The part joins a robot joint's gear to the next link. Datum: the seam with that link, z = 0, positive toward the gear.

Gear side: a steel ring at z = 3.35, 85 outside and 68 bore, with sixteen M4 threads on a 77 circle. A 35 mm sleeve turns inside it and needs a 42 × 4 lip seal. A 15.875 mm tube on the axis carries wires and turns with this part; a 17.4 mm bush guards its outer end.

Link side: a 112 × 5 recess, ten M4 × 16 screws with 8 mm washers on a 100 circle, and a 3 mm pin standing 3 high. The housing begins at z = 7.05, so the screws can be turned from the side but not inserted there. A PTFE slide ring on the housing, 116 outside and 110.2 bore, seals the joint: it is pressed onto this part's rim at z = 1.1, which turns against it. To let a spanner reach the screws, the ring is pushed back against the housing. The gear must be greased from outside, through a 3.2 mm radial hole in the link at z = −2.5.

Torque is 150 N m, 240 in a crash. Make 9,000 a year.

Since the screws can't enter from the side, they stay in the link and this flange goes over them. Ten keyholes have 8.5 mm entries for the washers, then 4.5 mm slots; a 7° twist brings them home, where a groove meets the pin.

The washers bear on only about 25 mm² beside each slot: at 4 kN that is 160 MPa. I choose 7075-T6, because 6061 would be at over half its yield. The part is turned, then milled.

Its disc is 6.1 mm thick, with a 111.9 mm spigot for the link and a 67.97 mm pilot for the gear ring. Sixteen counterbores 4.2 deep sink the M4 heads under the face. At 4 kN and friction of 0.15 they hold 16 × 4,000 × 0.15 × 0.0385 = 370 N m.

The centre bore steps for bush, bonded tube and seal. A drilled passage leads grease from the rim to the gear, closed by an M3 screw.

The part in CadQuery (millimetres):

```python
"""Large output flange. Its seam with the link lies at z = -65.35 here, not at 0; +z points toward the gear."""

from math import cos, radians, sin
import cadquery as cq

port_d = 116
seam = -65.35  # seam of the output
# keyhole coupling
lip = 1.1
spigot_d = 112
spigot = 5
coupling_pcd = 100
screw = 4
keyhole_d = 8.5
twist = 7
# hat-type strain wave gear, size 25
spline_d = 85
spline_face = -62
spline_pcd = 77
spline_screws = 16
pilot_d = 68
sleeve_seal_d = 42
axle_d = 15.875  # 5/8 inch tube
axle_bore = 13.4

CLEAR = 4.5
TAP_DRILL = 2.5
FIT = 0.03  # off a spigot that slides into its bore
COUPLING_FIT = 0.1  # off a coupling's spigot, which is twisted home by hand
BOND = 0.06  # play of a bonded seat
LEAD_IN = 0.4
COUPLING_ANGLES = [side * a for side in (1, -1) for a in (30, 60, 90, 120, 150)]
GREASE_THREAD = 5.5
GREASE_RELIEF = (6.35, 0.35)  # diameter and depth
PIN_D, PIN_L = 3, 6  # alignment and cross pins
PILOT = 1.5
SEAL_W = 4
SEAL_RECESS = SEAL_W + 0.3
WIRE_BUSH_WALL, WIRE_BUSH_SEAT = 2, 0.8

head_face = seam + lip
face = seam - spigot
pilot_top = spline_face + PILOT
axle_z = face + 1.4
spline_screw_z = face + screw + 0.2
grease_r = pilot_d / 2 - 2.2
grease_z = seam - spigot / 2


def polar(r, angle):
    return r * cos(radians(angle)), r * sin(radians(angle))


def lead_in(d, z, way, c=LEAD_IN):
    """A chamfered edge in a profile: way 1 starts a diameter at z, -1 ends it; c is negative in a bore."""
    return [(d - 2 * c, z), (d, z + way * abs(c))][::way]


def arc_slot(angle, width, depth):
    inner, outer = (coupling_pcd - width) / 2, (coupling_pcd + width) / 2
    middle, end = angle + twist / 2, angle + twist
    return (
        cq.Workplane("XY", origin=(0, 0, face))
        .moveTo(*polar(inner, angle))
        .threePointArc(polar(inner, middle), polar(inner, end))
        .tangentArcPoint(polar(outer, end), relative=False)
        .threePointArc(polar(outer, middle), polar(outer, angle))
        .tangentArcPoint(polar(inner, angle), relative=False)
        .close()
        .extrude(depth)
    )


def keyholes(flange):
    """The other half of a coupling, whose seam lies at that z: ten keyholes and the groove for the alignment pin."""
    for a in COUPLING_ANGLES:
        flange = flange.cut(arc_slot(a, CLEAR, spigot + lip))
    heads = (
        cq.Workplane("XY", origin=(0, 0, face))
        .pushPoints([polar(coupling_pcd / 2, a + twist) for a in COUPLING_ANGLES])
        .circle(keyhole_d / 2)
        .extrude(spigot + lip)
    )
    return flange.cut(heads).cut(arc_slot(180, PIN_D + 0.2, PIN_L / 2 + 0.5))


def grease_thread(flange):
    """The screw's head reaches past the seam, so the lip is cut back under it."""
    thread = cq.Workplane("YZ", origin=(spigot_d / 2, 0, grease_z)).circle(3 / 2).extrude(-GREASE_THREAD)
    relief = (
        cq.Workplane("YZ", origin=(port_d / 2 - GREASE_RELIEF[1], 0, grease_z))
        .circle(GREASE_RELIEF[0] / 2)
        .extrude(3)
    )
    return flange.cut(thread).cut(relief)


def output_flange_profile():
    """The bore holds the wire bush, the axle, and the seal that runs on the wave generator's sleeve."""
    outside = [
        *lead_in(spigot_d - COUPLING_FIT, face, 1),
        (spigot_d - COUPLING_FIT, seam),
        (port_d, seam),
        (port_d, head_face),
        (spline_d, head_face),
        (spline_d, spline_face),
        (pilot_d - FIT, spline_face),
        *lead_in(pilot_d - FIT, pilot_top, -1),
    ]
    floor = pilot_top - SEAL_RECESS
    seat = axle_bore + 2 * WIRE_BUSH_WALL + 0.2
    web = axle_bore + 0.7
    inside = [
        *lead_in(seat, face, 1, -0.2),
        (seat, face + WIRE_BUSH_SEAT),
        (web, face + WIRE_BUSH_SEAT),
        (web, axle_z),
        (axle_d + BOND, axle_z),
        *lead_in(axle_d + BOND, floor, -1, -0.3),
        (sleeve_seal_d, floor),
        *lead_in(sleeve_seal_d, pilot_top, -1, -LEAD_IN),
    ]
    return [(d / 2, z) for d, z in [*outside, *inside[::-1]]]


flange = (
    cq.Workplane("XZ")
    .polyline(output_flange_profile())
    .close()
    .revolve(360, (0, 0, 0), (0, 1, 0))
)
flange = keyholes(flange)

# the bolt circle straddles the x axis
spline_bolts = cq.Workplane("XY", origin=(0, 0, spline_screw_z)).polarArray(
    spline_pcd / 2, 180 / spline_screws, 360, spline_screws
)
flange = flange.cut(spline_bolts.circle(screw).extrude(-10))
flange = flange.cut(spline_bolts.circle(CLEAR / 2).extrude(10))

flange = grease_thread(flange)

# grease passage to the gear
passage = (
    cq.Workplane("YZ", origin=(spigot_d / 2, 0, grease_z))
    .circle(TAP_DRILL / 2)
    .extrude(-(spigot_d / 2 - grease_r + 1.5))
)
outlet = (
    cq.Workplane("XY", origin=(grease_r, 0, pilot_top))
    .circle(2 / 2)
    .extrude(-(pilot_top - grease_z))
)
flange = flange.cut(passage).cut(outlet)

result = flange
```
